Please design the blade for the feed end of a press screw. Two identical ones follow each other on a straight tube of 100 mm outside diameter and 382 mm length, so 120 a year are needed.

The first begins 5 mm from the tube's drive end, and the second must end 2.3 mm short of the tube's other end, because the next blade starts there. The screw turns at 18 rpm in a screen of 203 mm bore and must not touch it; the rims are ground after welding. Seen from the hopper toward the outlet it turns anticlockwise and pushes the pulp away from the viewer. Each turn should sweep at least 4 litres. For a blocked screen, allow 3 bar on one face. The pulp is wet and acid.

Two blades of 355° have about 375 mm of tube to fill, which leads to a right-handed pitch of 190 mm. With a 200 mm rim, 1.5 mm inside the screen, one turn sweeps 4.3 litres.

Thickness follows from the blocked case. Taken as a cantilever from the tube, the blade sees 625 N mm per mm at its root under 3 bar. At 6 mm that is 104 MPa. At 4 mm it would be 234 MPa, above the yield of 304.

The blade is a split ring of 304, a ductile grade, cut by laser and pressed to its pitch. It covers 355° and not a full turn, to clear the step between the forming dies. The bore leaves 0.2 mm on the tube, enough to slide it along before welding.

CAD program (FreeCAD, mm):

```python
"""Feed flight. Formed from a split ring; its bore follows the tube.

z = 0 is the middle of its thickness where it begins, for the first blade 5 mm from the tube's drive end; z runs toward the outlet.
"""

import math
import FreeCAD as App
import Part
from FreeCAD import Vector

SCREW_D, FLIGHT_T, FLIGHT_Y, PITCHES = 200, 6, 1007, (190, 190, 165, 145, 125, 105, 90)
SWEEP, WELD_GAP = 355, 0.1  # degrees: a flight is a little short of a turn, to clear the step of its dies
FEED_D = 100
CORE_D = 148
TAPER_Y = 630
TAPER_L = 630


def core_radius(y):
    return (FEED_D + (CORE_D - FEED_D) * max(TAPER_Y - y, 0) / TAPER_L) / 2


def flight_y(turn, angle=0):
    return FLIGHT_Y - (sum(PITCHES[:turn]) * SWEEP + PITCHES[turn] * angle) / 360


def flight_root(turn, angle=0):
    return core_radius(flight_y(turn, angle)) + 0.2


def flight_half(pitch, r):
    """Half of a flight's thickness, measured along the axis at radius r."""
    return FLIGHT_T / 2 * math.hypot(1, pitch / math.tau / r)


turn = 0

pitch, rim = PITCHES[turn], SCREW_D / 2
sections = []
for angle in (*range(0, SWEEP, 15), SWEEP - WELD_GAP):
    z, root = pitch * angle / 360, flight_root(turn, angle)
    thick, thin = flight_half(pitch, root), flight_half(pitch, rim)
    section = Part.makePolygon([
        Vector(root, 0, z - thick),
        Vector(rim, 0, z - thin),
        Vector(rim, 0, z + thin),
        Vector(root, 0, z + thick),
        Vector(root, 0, z - thick),
    ])
    sections.append(section.rotated(Vector(0, 0, 0), Vector(0, 0, 1), angle))

flight = Part.makeLoft(sections, True, False, False, 8)

result = flight
Part.show(result)
```
